This door closes a vehicle's engine bay on the exhaust side. People open it to check the oil.

Datum: the door face's rear edge; heights are above ground, depths out from the frame.
- The rear post's outline is 185 out from 486 to 980 high, then slopes in to 102 at 1,082. Below, it goes to 152 at 432 and 94 at 372. The front post is 185 out over its whole length and leans, from its foot 446 forward at 482 high to its top 519 forward at 982.
- Two hinges, at 560 and 900 high, have their pins 25 behind the datum and 24 inside the face.
- A snap-in latch needs an opening of 28 × 96, at 458 forward, 790 high.
- A hot tailpipe sleeve, 48 thick, comes out level at 183 forward, 1,005 high, and ends 215 out. It needs 25 of air and must let the door swing 90°.
- A cowl over it needs three M4 threads on the slope.
- At least 250 cm² of air openings, too narrow for fingers.
- 25 a year.

The rear post's outline is made of straight pieces, so the door can be too: one 2 mm DC01 sheet with six folds, and no press tool. Two folds at the top follow the slope and end in a level ledge, two at the bottom turn in under the bay. The front and rear edges fold in by 45° over 22, which stiffens the large face. The hinges' leaves are welded under the rear one, close to the pins.

The tailpipe's window is 98 wide, which is 48 + 2 × 25. It runs down through the upper fold to a height of 956, which keeps 25 of air below the sleeve as well.

For air there are 140 slots, all 6 wide, in 20 rows: about 280 cm², and no finger fits. Four more lie on the slope. The cowl's threads are pressed-in M4 nuts in 5.4 holes. Laser cutting makes all openings before bending, and the door is powder coated.

CAD program (CadQuery, mm):

```python
"""Right door. x points forward, with the datum at x = -238; y is the height above ground; z points outward from the sheet's inner face, which is 188 out from the frame."""

import math
import cadquery as cq

DOOR_T = 2
DOOR_BACK = -238
DOOR_LOW = (208, 482)
DOOR_HIGH = (281, 982)
DOOR_SLOPE = 39
DOOR_SLOPE_L = 130
LATCH_AT = (220, 790)
COWL_X = -55
TAILPIPE_Z = 1005
TAILPIPE_D = 38
TAILPIPE_LAGGING_T = 5
TAILPIPE_AIR = 25
CLINCH = {4: (5.4, 7.9, 2), 6: (8.7, 11, 4)}  # self-clinching nuts: shank, body, height
DOOR_R = 3


def rectangle(x0, y0, x1, y1):
    return [(x0, y0), (x1, y0), (x1, y1), (x0, y1)]


def window(plane, x0, y0, x1, y1, radius, depth):
    """A cutter with rounded corners, from the plane up."""
    sketch = (
        cq.Sketch()
        .push([((x0 + x1) / 2, (y0 + y1) / 2)])
        .rect(x1 - x0, y1 - y0)
        .reset()
        .vertices()
        .fillet(radius)
    )
    return cq.Workplane(plane).placeSketch(sketch).extrude(depth)


def edge_plane(a, b):
    """At the start of a blank's edge from a to b (anticlockwise): x points out of the blank, y along the edge."""
    up = cq.Vector(0, 0, 1)
    along = (cq.Vector(*b) - cq.Vector(*a)).normalized()
    return cq.Plane(cq.Vector(*a), along.cross(up), up)


def past_bend(plane, angle):
    """Where the sheet goes on after a bend that starts at the plane's y axis and folds away from its z."""
    return cq.Plane(
        cq.Location(plane)
        * cq.Location((0, 0, -DOOR_R))
        * cq.Location((0, 0, 0), (0, 1, 0), angle)
        * cq.Location((0, 0, DOOR_R))
    )


def flange(plane, angle, points):
    """A bend and the leg after it, whose outline starts and ends on x = 0."""
    bend = (
        cq.Workplane(cq.Plane(plane.origin, plane.yDir, plane.xDir))
        .polyline(rectangle(points[0][1], 0, points[-1][1], DOOR_T))
        .close()
        .revolve(angle, (0, -DOOR_R), (1, -DOOR_R))
    )
    leg = cq.Workplane(past_bend(plane, angle)).polyline(points).close().extrude(DOOR_T)
    return bend.union(leg)


def onward(plane, length):
    return cq.Plane(plane.toWorldCoords((length, 0)), plane.xDir, plane.zDir)


DOOR_TOP_EDGE = edge_plane(DOOR_HIGH, (DOOR_BACK, DOOR_HIGH[1]))
DOOR_SHOULDER = past_bend(DOOR_TOP_EDGE, DOOR_SLOPE)
DOOR_VENTS = (-56, 723)
COWL_WINDOW_R = TAILPIPE_D / 2 + TAILPIPE_LAGGING_T + TAILPIPE_AIR
# up the shoulder, and along it
COWL_WINDOW_TOP = (TAILPIPE_Z + COWL_WINDOW_R - DOOR_SHOULDER.origin.y) / math.cos(math.radians(DOOR_SLOPE))
COWL_SCREWS = [(102, 0), (38, -61), (38, 61)]

top, low = DOOR_HIGH[0] - DOOR_BACK, DOOR_LOW[0] - DOOR_BACK
corners = [(DOOR_BACK, DOOR_LOW[1]), DOOR_LOW, DOOR_HIGH, (DOOR_BACK, DOOR_HIGH[1])]
cowl = DOOR_HIGH[0] - COWL_X

latch = window(
    cq.Plane.XY(), LATCH_AT[0] - 14, LATCH_AT[1] - 48, LATCH_AT[0] + 14, LATCH_AT[1] + 48, 3, DOOR_T
)
skin = cq.Workplane("XY").polyline(corners).close().extrude(DOOR_T).cut(latch)

# the shoulder, with the cowl's screws and slots
screws = (
    cq.Workplane(DOOR_SHOULDER)
    .pushPoints([(u, cowl + v) for u, v in COWL_SCREWS])
    .circle(CLINCH[4][0] / 2)
    .extrude(DOOR_T)
)
slots = (
    cq.Workplane(DOOR_SHOULDER)
    .pushPoints([(u, cowl + v) for u in (50, 72) for v in (-110, 110)])
    .slot2D(56, 6, 90)
    .extrude(DOOR_T)
)
shoulder = flange(
    DOOR_TOP_EDGE, DOOR_SLOPE, [(0, 0), (DOOR_SLOPE_L, -4), (DOOR_SLOPE_L, top - 4), (0, top)]
)
skin = skin.union(shoulder.cut(screws).cut(slots))

# the tailpipe's window runs through the bend
skin = skin.cut(
    window(
        cq.Plane.XY(origin=(0, 0, -10)),
        COWL_X - COWL_WINDOW_R,
        TAILPIPE_Z - COWL_WINDOW_R,
        COWL_X + COWL_WINDOW_R,
        TAILPIPE_Z,
        6,
        DOOR_T + 10,
    )
).cut(
    window(DOOR_SHOULDER, -10, cowl - COWL_WINDOW_R, COWL_WINDOW_TOP, cowl + COWL_WINDOW_R, 6, DOOR_T)
)

skin = skin.union(
    flange(onward(DOOR_SHOULDER, DOOR_SLOPE_L), 90 - DOOR_SLOPE, rectangle(0, -4, 48, top - 4))
)

low_edge = edge_plane(*corners[:2])
sill = past_bend(low_edge, 30)
skin = skin.union(flange(low_edge, 30, [(0, 0), (58, 0), (58, low - 8), (0, low)]))
skin = skin.union(flange(onward(sill, 58), 15, [(0, 0), (88, 0), (88, low - 18), (0, low - 8)]))

for a, b in (corners[1:3], (corners[3], corners[0])):
    length = math.dist(a, b)
    skin = skin.union(flange(edge_plane(a, b), 45, [(0, 0), (22, 8), (22, length - 8), (0, length)]))

vents = cq.Workplane("XY", origin=(*DOOR_VENTS, 0)).rarray(47, 22, 6, 20).slot2D(38, 6).extrude(DOOR_T)
back_vents = (
    cq.Workplane("XY", origin=(DOOR_BACK + 27, DOOR_VENTS[1], 0))
    .rarray(1, 22, 1, 20)
    .slot2D(18, 6)
    .extrude(DOOR_T)
)
result = skin.cut(vents).cut(back_vents)
```
